- The outermost, sun-facing layer over the cells of a folding solar panel. It must be clear, and it bonds to a soft encapsulant in a hot vacuum press.
- Three panels in each product, 60,000 films a year. Whole-product factory cost is limited to 60 USD.
- Datum: panel centre. The rigid board below is 260 x 269 mm (x by y).
- Seams run 2 mm outside the board and must pass through this film, with material left beyond them. They stop at each wire joint, where a 26 mm wide ear of the board reaches out to x = 137.5 or -137.5.
- Room: 277 x 286 mm, set by the fold and the cover.
- Magnets, 40 x 5 mm, lie along the product's two long edges, which run in x, centred at y = ±141 and at x = +50 or -50, depending on the panel.
- Potted wire joints, 22 mm wide, reach in to x = 131 at y = +60 and to x = -131 at y = -60. Some panels have only one.
- Outdoors, -20 to +65 °C.

I choose UV-stabilised PET, 0.2 mm thick. A fluoropolymer would outlast it in the sun, but costs too much for this product. A needle passes PET easily.

At 275 x 282 mm the film runs 7.5 mm past the board at the ends and 6.5 mm at the sides. That leaves 5.5 and 4.5 mm beyond the seam, but only 2 mm at the magnet notches.

The magnets and wire joints differ from panel to panel, but I cut notches for every position. Turned half round, the outline is the same, so one steel-rule die serves all three panels and a film fits with either end first. The four magnet notches are 42 mm long, with 1 mm of play at each end, and 2.5 mm deep. The two joint notches are 22 mm wide and 6.5 mm deep. They cut 1 mm past the seam line, so on a panel with only one joint the seam misses the film for 22 mm at the other, empty notch, and holds in it on both sides. That falls short of the brief, so one die for all three panels is not enough: those with one joint must get a film without the empty notch, from a second die. Turned half round, that film suits a joint at either end. Outer corners have a 4 mm radius.

The model, in CadQuery:

```python
"""Front film."""

import cadquery as cq

LAMINATE_L = 275
LAMINATE_W = 282
LAMINATE_R = 4
NOTCH_R = 0.8
FILM_T = 0.2
EAR_Y = 60
EAR_NOTCH_L = 6.5
EAR_NOTCH_W = 22
MAGNET_L, MAGNET_W, MAGNET_PLAY = 40, 5, 1
MAGNET_X, MAGNET_Y = 50, LAMINATE_W / 2  # the magnets' centres, on the film's edges


def ear_notches(thickness):
    """Room for the joint covers of the panel."""
    return (
        cq.Workplane("XY")
        .pushPoints([(side * LAMINATE_L / 2, side * EAR_Y) for side in (-1, 1)])
        .rect(2 * EAR_NOTCH_L, EAR_NOTCH_W)
        .extrude(thickness)
        .edges("|Z")
        .fillet(NOTCH_R)
    )


def magnet_notches(thickness):
    return (
        cq.Workplane("XY")
        .rarray(2 * MAGNET_X, 2 * MAGNET_Y, 2, 2)
        .rect(MAGNET_L + 2 * MAGNET_PLAY, MAGNET_W)
        .extrude(thickness)
        .edges("|Z")
        .fillet(NOTCH_R)
    )


def film(thickness):
    """Notched for the magnets and the joint covers, alike at both ends so that it fits either way round."""
    return (
        cq.Workplane("XY")
        .rect(LAMINATE_L, LAMINATE_W)
        .extrude(thickness)
        .edges("|Z")
        .fillet(LAMINATE_R)
        .cut(magnet_notches(thickness))
        .cut(ear_notches(thickness))
    )


result = film(FILM_T)
```
